Four 12 V battery blocks stand in a cart's tray with all eight poles near the middle. A dropped spanner there would short 48 V, so the live parts need a lid that a fitter can take off.

From the middle of the pack, the poles are at 50 and 160 mm to either side and 50 mm forward and back, each 18 mm across. A fuse on one outer pole reaches 123 mm along the pack and stands 16 mm above the blocks; nothing live is higher. Two steel clamp bars run lengthwise at 105 mm to either side. They are 30 mm wide, their tops lie 20 mm above the blocks, and each has M6 threads at 140 mm forward and back. Cables leave lengthwise below bar height. Expect some acid vapour. We build 60 packs a year.

The lid must insulate and stand acid vapour, which rules out sheet metal. Polypropylene does both. The clamp bars already stand 4 mm higher than the fuse, so a flat sheet on top of them clears everything live and needs no folded rim. The open edges let the cables out and the vapour away.

The sheet is 410 x 360 mm. It reaches 36 mm past the outer poles' edges and 57 mm past the end of the fuse, so a tool that slides off the lid lands clear of metal under voltage. At 3 mm thickness it spans the 180 mm between the bars.

Four 6.6 mm holes match the M6 threads at 105 and 140 mm. The corners have a 15 mm radius. At 60 a year it is laser-cut from sheet, without tooling.

The part in build123d (millimetres):

```python
"""Pole cover. An insulating lid over all eight poles, their links and the pole fuse."""

from build123d import *

CLEAR = {3: 3.4, 4: 4.5, 5: 5.5, 6: 6.6, 8: 9, 10: 11, 12: 13.5, 16: 18}  # clearance holes by thread
DECK_CORNER = 15
BATTERY = (530, 210, 215)
POLE_COVER, POLE_COVER_SCREWS = (410, 360, 3), (-140, 140)
CLAMP_XS = (-BATTERY[1] / 2, BATTERY[1] / 2)

with BuildPart() as lid:
    with BuildSketch():
        RectangleRounded(*POLE_COVER[:2], DECK_CORNER)
        with Locations(*[(x, y) for x in CLAMP_XS for y in POLE_COVER_SCREWS]):
            Circle(CLEAR[6] / 2, mode=Mode.SUBTRACT)
    extrude(amount=POLE_COVER[2])

result = lid.part
```
